- Inside a robot joint, a thin aluminium tube carries six supply and data wires through a round circuit board. The part supports the tube's free end and keeps the wires off its edge.
- Datum: top face of the board, z = 0, on the tube's axis.
- Board: 1.6 mm thick, with a 30 mm hole. One side of the hole, toward -x, is a flat, 14.3 mm from the centre.
- Tube end: 23.94 mm outside, 22 mm bore, ending at z = 1 mm. It turns slowly in the board, up to 120°/s and one turn each way.
- An encoder ring turns with the tube 3.7 mm below the board.
- The wires must be held between 15 and 20 mm above the board, on the side that lies 55° from +x toward +y, so that their twist doesn't reach the plugs.
- Room above the board: 20 mm radius, 25 mm height.
- Dry, warm, no lubricant. 3,000 a year.

The tube's end needs a plain bearing that runs dry and doesn't conduct. PA6 does both. At this volume it is moulded, and the 24 mm bore is then cut to size, leaving 0.03 mm round the tube.

The spigot is 29.8 mm across, so it has 0.2 mm of play in the board. The tube's end can centre the guide before it is bonded. A flat on the spigot clocks it. The spigot reaches 1 mm below the board, clear of the encoder ring.

A 32 mm flange rests on the board. Its lip narrows to 21.6 mm above the tube's 22 mm mouth, so the wires rub on bevelled plastic instead of a metal edge. A tapered tongue, 3.6 mm thick at its root, rises to 21 mm above the board and takes a cable tie.

The model, in CadQuery:

```python
"""Large cable guide. Bonded in the drive board where the tube's end centres it. It bears that end, and holds the wires off it by its lip and a tie on its tongue. In this model the board's top face lies at z = 161.2, not at 0."""

import cadquery as cq
from math import cos, hypot, radians, sin

BOARD = 1.6
tube, tube_bore = 25, 22
back_z = 110
post = 30
BACK_WALL = 10
GUIDE_FLANGE, GUIDE_RIM, GUIDE_FLAT, TONGUE = 3, 1, 0.7, 2
hole, lift, tie, tongue_angle = 15, 8, 18, 55

back_end = back_z + BACK_WALL
encoder_z = back_end + post
board_z = encoder_z + BOARD + lift
board_top = board_z + BOARD
tube_end, tube_seat = board_top + 1, tube / 2 - 0.5
tie_z = board_top + tie


def polar(r, angle, z=0):
    return cq.Vector(r * cos(radians(angle)), r * sin(radians(angle)), z)


def corners(points):
    """The corners of an outline; a third number chamfers that corner."""
    out = []
    for k, (r, z, *cut) in enumerate(points):
        for near in (points[k - 1], points[(k + 1) % len(points)]) if cut else ():
            far = hypot(near[0] - r, near[1] - z)
            out.append((r + (near[0] - r) * cut[0] / far, z + (near[1] - z) * cut[0] / far))
        if not cut:
            out.append((r, z))
    return out


spigot, rim, mouth, foot, top = hole - 0.1, hole + GUIDE_RIM, tube_bore / 2 - 0.2, board_z - 1, board_top + GUIDE_FLANGE
guide_section = [(tube_seat, foot, 0.3), (spigot, foot, 0.3), (spigot, board_top), (rim, board_top), (rim - 0.1, top),
                 (mouth, top, 0.6), (mouth, tube_end + 0.3), (tube_seat, tube_end + 0.3)]

flat = cq.Workplane("XY").box(5, tube, 5).translate((GUIDE_FLAT + 0.1 - hole - 2.5, 0, board_top - 2.5))
tongue = cq.Solid.makeCone(TONGUE - 0.2, TONGUE - 0.5, tie_z + 3 - top,
                           pnt=polar(tube_bore / 2 + 0.25 + TONGUE, tongue_angle, top), dir=cq.Vector(0, 0, 1))

guide = (
    cq.Workplane("XZ")
    .polyline(corners(guide_section)).close()
    .revolve(360, (0, 0, 0), (0, 1, 0))
    .cut(flat)
    .union(cq.Workplane(obj=tongue))
)

result = guide
```
